Inside a robot's elbow, the cable bundle must be held between two joints so that neither pulls on the other's slack. Please design the piece it is tied to; 300 a year.

Take as origin the midpoint between two M4 threads in the housing's machined rear face. u runs into the housing, v across the face toward the bundle, and w along the thread pair.

- **Threads:** w = ±8, v = 0.
- **Bundle:** in a rubber sleeve 27 mm square, centred on w = 0, from u = 21 to 46. Its near side is at v = 18. A 4.8 mm cable tie holds it.
- **Motion:** the lines arrive at the u = 46 end and flex there as the joint swings through 276 degrees. They must not touch a sharp edge.
- **Access:** from behind, before the bundle is in, through an opening that starts at v = 12 and is wide open beyond.
- **Room:** stay within w = ±18, because of cover bosses.
- **Load:** 50 N along the bundle, either way.

The housing is sealed and dry.

The sleeve needs a flat bed parallel to u, and the threads need a leg flat on the rear face. A 32 mm wide strip of 3 mm S235, laser-cut and bent, gives both without tooling. It is deburred and zinc-plated.

The tongue's upper face lies at v = 18, under the sleeve. Its far end is bent away from the bundle, so the flexing lines meet a 6 mm outer radius and no cut edge. That lip ends at u = 43, and the sleeve runs 3 mm past it.

The lip reaches back to v = 3, behind the opening's edge. The anchor therefore goes in 12 mm toward the bundle's side, then slides back onto its threads.

Two notches, 6 mm wide and 2.5 mm deep, stop the tie from sliding. They leave 27 mm between them, the sleeve's own width.

The pull acts 31.5 mm from the screw line. Across the two 4.5 mm holes the leg sees 50 × 31.5 / (23 × 3² / 6) = 46 MPa, well within S235.

CAD program (build123d, mm):

```python
"""Harness anchor. A leg, a tongue with two notches for the tie, and a lip.

Here x is the brief's w, y its u, and z its v less 15: the threads lie at z = -15.
"""

from collections import namedtuple
from build123d import *

WAYS = {"+X": Vector(1, 0, 0), "-X": Vector(-1, 0, 0), "+Y": Vector(0, 1, 0), "-Y": Vector(0, -1, 0), "+Z": Vector(0, 0, 1), "-Z": Vector(0, 0, -1)}


def place(way, level, centre=(0, 0)):
    """A place across an axis at that level, looking that way. centre holds the other two coordinates."""
    origin = list(centre)
    origin.insert("XYZ".index(way[1]), level)
    return Plane(origin, x_dir=WAYS["+Y" if way[1] == "X" else "+X"], z_dir=WAYS[way]).location


def places(way, level, points):
    return [place(way, level, point) for point in points]


def grid(us, vs, centre=(0, 0)):
    return [(centre[0] + u, centre[1] + v) for u in us for v in vs]


def both(size):
    return -size, size


class Screws(namedtuple("Screws", "name standard m length grip places")):
    """A set of screws. Each place is the seat of a head; the thread takes hold grip below it."""

    def on(self, frame):
        return self._replace(places=[frame * at for at in self.places])

    def within(self, frame):
        return self.on(frame.inverse())

    @property
    def mouths(self):
        return [at * Pos(0, 0, -self.grip) for at in self.places]

    @property
    def thread(self):
        return round(self.length - self.grip + 1.6 * PITCH[self.m], 1)


def screws(name, standard, m, length, grip, way, seat, points):
    return Screws(name, standard, m, length, grip, places(way, seat, points))


BUTTON = "ISO7380"
PITCH = {3: 0.5, 4: 0.7, 5: 0.8, 6: 1, 8: 1.25}
CLEARANCE = {3: 3.4, 4: 4.5, 5: 5.5, 6: 6.6, 8: 9}
BRACKET_THICK = 3
BRACKET_R = 3
ANCHOR_WIDE, ANCHOR_TONGUE, ANCHOR_LEG, ANCHOR_LIP = 32, 40, 21, 12  # the lip turns the tongue's end away from the harness
ANCHOR_TIE, ANCHOR_NOTCH = 27, 6  # the tie's place on the tongue, and the width of the two notches that keep it there
WRAP_SIDE = 27
ANCHOR_SCREWS = screws("Anchor screw", BUTTON, 4, 10, BRACKET_THICK, "-Y", -BRACKET_THICK, grid(both(8), [-15]))


def flat(axis, level):
    """The plane across an axis on which a sketch reads as the other two coordinates."""
    return {"X": Plane.YZ.offset(level), "Y": Plane.XZ.offset(-level), "Z": Plane.XY.offset(level)}[axis]


def prism(axis, outline, a, b):
    return Solid.extrude(flat(axis, a) * outline.face(), WAYS["+" + axis] * (b - a))


def rod(axis, d, a, b, centre=(0, 0)):
    return Solid.make_cylinder(d / 2, abs(b - a), Plane(place("+" + axis, min(a, b), centre)))


def rounded(width, height, r, centre=(0, 0)):
    with BuildSketch() as outline:
        with Locations(centre):
            RectangleRounded(width, height, r)
    return outline.sketch


def points_of(bolts, axis):
    return [tuple(v for k, v in enumerate(at.position) if k != "XYZ".index(axis)) for at in bolts.places]


def bent_section(shelf, leg):
    """Sheet bent once: a shelf along the sketch's x, and a leg that hangs from it."""
    t = BRACKET_THICK
    with BuildSketch() as outline:
        Polygon((-t, -leg), (0, -leg), (0, 0), (shelf, 0), (shelf, t), (-t, t), align=None)
        fillet(outline.vertices().sort_by_distance((0, 0, 0))[0], BRACKET_R)
        fillet(outline.vertices().sort_by_distance((-t, t, 0))[0], BRACKET_R + t)
    return outline.sketch


def anchor_notches():
    return [rounded(ANCHOR_WIDE - WRAP_SIDE, ANCHOR_NOTCH, 0.5, at) for at in grid(both(ANCHOR_WIDE / 2), [ANCHOR_TIE])]


lip = Plane((0, ANCHOR_TONGUE, 0), x_dir=WAYS["-Y"], z_dir=WAYS["-X"])
with BuildPart() as anchor:
    extrude(Plane.YZ * bent_section(ANCHOR_TONGUE / 2, ANCHOR_LEG), ANCHOR_WIDE / 2, both=True)
    extrude(lip * bent_section(ANCHOR_TONGUE / 2, ANCHOR_LIP), ANCHOR_WIDE / 2, both=True)
    add([prism("Z", outline, 0, BRACKET_THICK) for outline in anchor_notches()], mode=Mode.SUBTRACT)
    add([rod("Y", CLEARANCE[4], -BRACKET_THICK, 0, at) for at in points_of(ANCHOR_SCREWS, "Y")], mode=Mode.SUBTRACT)

result = anchor.part
```
